At the front of a robot's forearm, a crossed roller bearing carries everything ahead of it. Design the piece that keeps its outer ring in place and holds the grease seal in front.

Datum is the casing's machined front face; forward is positive. The casing nose is ⌀156 with a ⌀130.03 bore. The bearing's outer ring, ⌀130, ends at −3 mm, and its face is free from about ⌀117 outward. A hardened collar, ⌀100, turns inside, and the seal on it is 100 × 115 × 6. The fork's face turns at +10 mm.

With the arm pointing down, about 30 kg hangs on the bearing, or 290 N. The bearing must have no end play. Spatter and dust outside. Yearly need: 3,000.

No end play means that the ring has to press on the bearing, not on the casing. A ⌀129.88 spigot reaches 3.2 mm from flange to tip, and the bearing lies 3 mm deep. The flange therefore stays 0.2 mm clear of the casing, and all the screw force goes into the bearing. Liquid gasket, laid on the flange before it is fitted, fills this slot and keeps dust out and grease in.

Eight M4 on a 142 mm circle draw it down evenly, far more than 290 N needs. Their heads are sunk 4.5 mm, which leaves 3.8 mm under them.

The seal sits in a ⌀115 bore from the front, against a shoulder of ⌀112 that clears the collar by 6 mm. The flange ends at 8.5 mm, so the fork passes with 1.5 mm to spare. Outside it is ⌀156, flush with the nose.

Everything but the screw holes is round, so it is turned from 6061-T6 tube, which saves boring out the middle, and painted.

The part in OpenSCAD (millimetres):

```openscad
// Nose ring. Z runs forward along its axis; the casing's front face, the brief's datum, lies at z = 260.

$fn = 96;
eps = 0.01;

LEAD_IN = 0.5;
PLAY = 0.03;  // a housing bore is so much wider than the bearing that slides into it
CLEARANCE = 4.5;  // M4
COUNTERBORE = 8;
CASING_FRONT = 260;
BARREL_NOSE_R = 78;
ROLL_BEARING_FRONT = 257;
NOSE_NIP = 0.2;
RB9016_D = 130;
NOSE_SEAL_D = 115;

screw_circle = 142;
screw_count = 8;
screw_seat = CASING_FRONT + 4;
spigot_r = (RB9016_D + PLAY - 0.15) / 2;
shoulder = CASING_FRONT + NOSE_NIP;
bore_r = 112 / 2;
seal_r = NOSE_SEAL_D / 2;
seal_seat = CASING_FRONT + 2;
front = CASING_FRONT + 8.5;

// Points (r, z), with every outward corner chamfered.
module section() {
    polygon([
        // outside
        [spigot_r - LEAD_IN, ROLL_BEARING_FRONT],
        [spigot_r, ROLL_BEARING_FRONT + LEAD_IN],
        [spigot_r, shoulder],
        [BARREL_NOSE_R - LEAD_IN, shoulder],
        [BARREL_NOSE_R, shoulder + LEAD_IN],
        [BARREL_NOSE_R, front - LEAD_IN],
        [BARREL_NOSE_R - LEAD_IN, front],
        // bore
        [seal_r + LEAD_IN, front],
        [seal_r, front - LEAD_IN],
        [seal_r, seal_seat],
        [bore_r + LEAD_IN, seal_seat],
        [bore_r, seal_seat - LEAD_IN],
        [bore_r, ROLL_BEARING_FRONT + LEAD_IN],
        [bore_r + LEAD_IN, ROLL_BEARING_FRONT]
    ]);
}

// Clearance hole under a counterbore, with the screw head's seat at z = 0.
module screw_hole() {
    cylinder(d = COUNTERBORE, h = front - screw_seat + eps);
    translate([0, 0, -5])
        cylinder(d = CLEARANCE, h = 5 + eps);
}

difference() {
    rotate_extrude($fn = 360) section();
    for (k = [0 : screw_count - 1])
        rotate([0, 0, 22.5 + 360 * k / screw_count])
            translate([screw_circle / 2, 0, screw_seat])
                screw_hole();
}
```
